- Keeps a soft lithium pouch cell from rattling in the battery bay of a small flying toy.
- Cell: 30 x 17 mm on its flat underside, 5.7 g. Its thickness varies a little and grows with age.
- Bay door: flat inside, 1.3 mm below the cell, about 15 mm wide between its rounded edges. A screw well rises 15.5 mm from the cell's centre.
- The part must come away with the door, so that it isn't lost when the cell is changed.
- No sharp edge or hard point may press on the pouch, even in a 1 m drop.
- 200,000 a year.

What lies between door and cell has to push gently and give way when the pouch swells. Moulded ribs would be hard and would suit only one thickness, so I use soft polyurethane foam.

It is 2 mm thick in a gap of 1.3 mm. The 0.7 mm of squeeze holds the cell up against the surface above it, and there is still foam left to yield as the cell grows.

At 20 x 12 mm the pad covers about half of the cell's underside, so the push is spread. It also stays on the door's flat, clear of the rounded edges and the screw well. The corners have a 1 mm radius, which makes them less likely to peel. The pad is die cut from self-adhesive sheet and stuck to the door.

The model, in CadQuery:

```python
"""Cell pad."""

import cadquery as cq

CELL_PAD = (20, 12, 2)
CELL_PAD_R = 1

pad = (
    cq.Workplane("XY")
    .box(*CELL_PAD, centered=(True, True, False))
    .edges("|Z")
    .fillet(CELL_PAD_R)
)

result = pad
```
